Between a ground porcelain post and the cast bronze hinge bolted to it, something must even out the pressure so that the brittle face isn't point-loaded. The post's flat end is 68 mm across. Two M8 bolts pass through, 25.4 mm either side of its centre on a horizontal line, each with about 5 kN of preload. The casting covers the face below that line; above it, the casting narrows from 71 mm wide at 7 mm up to 35 mm wide at 19 mm up, and keeps that width to 22 mm up, where its back face ends. A pull on the open fuse applies 85 N·m, pressing the hinge's lower end toward the post. Indoors, dry; 600 a year.

Vulcanised fibre yields enough to bed a casting on porcelain without creeping away like rubber. One millimetre is enough between two machined faces, and a steel-rule die cuts it in one stroke.

The outline matters more than the thickness. The moment tips the hinge about the cushion's lower edge, so I take that edge down to the rim of the flat, 34 mm below the bolts. They then have to hold 85 / 0.034 = 2.5 kN together, against 10 kN of preload. A plain strip 30 mm wide would put the edge at 15 mm and ask for 5.7 kN. The 33 mm lower corners follow the round post; above the bolts, the sides taper in with the casting. Two 9 mm holes clear the bolts.

CAD program (CadQuery, mm):

```python
"""Hinge cushion."""

import cadquery as cq

CLEAR_M8 = 9
BOLT_CIRCLE = 50.8
CUSHION_T = 1
TOP_CUSHION_L = 68
HINGE_CUSHION = [(TOP_CUSHION_L / 2, -TOP_CUSHION_L / 2, 33), (TOP_CUSHION_L / 2, 6, 5), (14, 19, 5)]  # x, y and radius of its right corners


def both_sides(half):
    """An outline from the corners of its right half, listed upward."""
    return half + [(-x, y) for x, y in reversed(half) if x]


cushion = (
    cq.Workplane("XY")
    .polyline(both_sides([corner[:2] for corner in HINGE_CUSHION]))
    .close()
    .extrude(CUSHION_T)
)
for _, y, radius in HINGE_CUSHION:
    cushion = cushion.edges("|Z").filter(lambda e: abs(e.Center().y - y) < 0.01).fillet(radius)

cushion = (
    cushion.faces(">Z")
    .workplane(origin=(0, 0, 0))
    .pushPoints([(-BOLT_CIRCLE / 2, 0), (BOLT_CIRCLE / 2, 0)])
    .hole(CLEAR_M8)
)

result = cushion
```
